- Top and two sides of a light box beam, which spans between two moving slides and carries a third.
- Datum: middle of the beam's underside; x along, y rearward, z up.
- Steel end plates, 200 mm wide, have their inner faces at x ±468. A steel floor, 196 mm wide, closes the box below. Five 2 mm steel ribs are welded across the inside, at x 0, ±180 and ±360.
- Steel seat strips lie on top at z 50. Taps break through them: M4 rows at y ±80 and M5 rows at y −22 and 54, each with 16 at 60 mm pitch, besides a few M4 for scale, flags and anchor.
- A cable duct hangs on the rear face: four M4 screws at 270 mm pitch, z 33.
- The slide on the beam weighs 23 kg; the beam is moved along y at 12 m/s².
- The joined beam is heated to 600 °C before its top is machined.
- 150 a year.

All the neighbours are steel and the beam goes through 600 °C, so the shell is uncoated cold-rolled steel, which welds cleanly and has no zinc to burn off. Every kilogram is accelerated at 12 m/s², so the sheet is only 2 mm thick and the depth of the box gives the stiffness.

One blank is laser-cut and folded twice into an upturned channel, 936 mm long, 200 mm wide and 50 mm high. Folding leaves no weld along the top edges, beside the seats. The open side takes the floor between its walls.

The top has a hole under every thread, 3 mm larger than the screw, so that taps and screw ends pass freely. A 2 mm wall could not hold the duct's screws by itself, so the rear side has four 5.4 mm holes for pressed-in M4 nuts. The floor shuts these in, so they are pressed in before welding and go through the 600 °C as well. They are therefore stainless: the usual zinc-plated kind would bring back the zinc that the uncoated sheet avoids.

The part in CadQuery (millimetres):

```python
"""Beam shell."""

import cadquery as cq

Y_BEAM_AT = 602  # middle between the two rails under either moving slide, from the middle of this beam
CLINCH_HOLE = 5.4  # for stainless M4 nuts, which go through the 600 °C with the beam
HOLE_PITCH = 60  # of rails and magnet segments
X_RAIL_HOLES = 16
MAGNET_ROWS = 76
TAPE_OFF, BAR_SCREW_OFF = -5.5, 6.5  # from the middle of the bar
X_BAR_L = 750
X_BAR_SCREWS = (6, 140)
FLAG_L = 65
FLAG_GAP = 5
FLAG_HOLES = 40
SLIDE_INNER = -111
X_BEAM_L, X_BEAM_W, X_BEAM_H = 966, 200, 58
ANCHOR_OFF = -46
ANCHOR_SCREWS = (29, 18)
SLIDE_EDGE = Y_BEAM_AT + SLIDE_INNER
WALL = 2
END_T = 15
STRIP_T = 8
X_RAIL_SPAN, X_MAGNET_OFF, X_BAR_OFF = 160, 16, -47.5
BOX_L, BOX_H = X_BEAM_L - 2 * END_T, X_BEAM_H - STRIP_T
DUCT_SCREWS = (4, 270)
DUCT_SCREW_Z = 33


def row(count, pitch, middle=0):
    return [middle + pitch * (k - (count - 1) / 2) for k in range(count)]


def pair(span, middle=0):
    return row(2, span, middle)


def bent_block(width, height, radius):
    """A block as long as the beam, with its long upper edges rounded."""
    return (
        cq.Workplane("XY")
        .box(BOX_L, width, height, centered=(True, True, False))
        .edges("|X and >Z")
        .fillet(radius)
    )


def flag_stations(bar_length):
    return pair(bar_length + 2 * FLAG_GAP + FLAG_L)


def flag_screws(bar_length):
    return [at for flag in flag_stations(bar_length) for at in pair(FLAG_HOLES, flag)]


def seat_threads():
    """The rows of threads on the beam: size, place across, places along."""
    stations = row(X_RAIL_HOLES, HOLE_PITCH)
    return [*[(4, y, stations) for y in pair(X_RAIL_SPAN)], *[(5, y, stations) for y in pair(MAGNET_ROWS, X_MAGNET_OFF)],
            (4, X_BAR_OFF + BAR_SCREW_OFF, row(*X_BAR_SCREWS)), (4, X_BAR_OFF + TAPE_OFF, flag_screws(X_BAR_L)),
            *[(4, y, [ANCHOR_SCREWS[0] - SLIDE_EDGE]) for y in pair(ANCHOR_SCREWS[1], ANCHOR_OFF)]]


# the inside radius of the bends is one thickness
shell = bent_block(X_BEAM_W, BOX_H, 2 * WALL).cut(bent_block(X_BEAM_W - 2 * WALL, BOX_H - WALL, WALL))

for size, y, stations in seat_threads():  # room for the taps that come through the strips
    shell = shell.cut(
        cq.Workplane("XY", origin=(0, 0, BOX_H))
        .pushPoints([(x, y) for x in stations])
        .circle((size + 3) / 2)
        .extrude(-WALL)
    )

shell = shell.cut(
    cq.Workplane("XZ", origin=(0, X_BEAM_W / 2, 0))
    .pushPoints([(x, DUCT_SCREW_Z) for x in row(*DUCT_SCREWS)])
    .circle(CLINCH_HOLE / 2)
    .extrude(WALL)
)

result = shell
```
